Seven identical posts hang the propeller guard of a small drone under its frame plate. The plate's underside and the guard's top are parallel and 14 mm apart. An M2 screw enters each post from either end, by 2.5 to 3.5 mm. In a hard landing four of the posts share 28 N along their length. In a side bump all seven share 28 N across it. Two soft aerial holders slip over one post. One has a 3.7 mm hole and must go on freely, the other has a 3.25 mm hole and must grip, so the outside should be smooth and round, and between the two in size. The posts stand in the open, in dust but not rain. Mass matters, since this is an aircraft. Yearly need: 10,500.

A plain round post turned from 6061-T6 bar does this, anodised afterwards. The neighbours fix its length at 14 mm, and the aerial holders leave me a diameter between 3.25 and 3.7 mm.

At 3.5 mm there is 0.75 mm of wall outside the M2 thread. The side bump gives 4 N a post. With both ends held, that is 4 × 7 = 28 N mm on 3.8 mm³, or 7 MPa. The landing adds about 1 MPa, so a thicker post would only add weight. Each weighs 0.3 g.

One 1.6 mm hole runs right through and serves both threads. Each is 5 mm deep, more than the longest screw needs. The ends have 0.15 mm chamfers, which keep most of the narrow seating face.

The part in CadQuery (millimetres):

```python
"""Standoff."""

import cadquery as cq

M2 = 2
M2_CORE = 1.6
POST_D, POST_L, POST_THREAD, POST_CHAMFER = 3.5, 14, 5, 0.15

result = (
    cq.Workplane("XY")
    .circle(POST_D / 2)
    .extrude(POST_L)
    .edges("%CIRCLE")
    .chamfer(POST_CHAMFER)
    .faces(">Z")
    .workplane()
    .hole(M2_CORE)
    .faces(">Z")
    .workplane()
    .hole(M2, POST_THREAD)
    .faces("<Z")
    .workplane()
    .hole(M2, POST_THREAD)
)
```
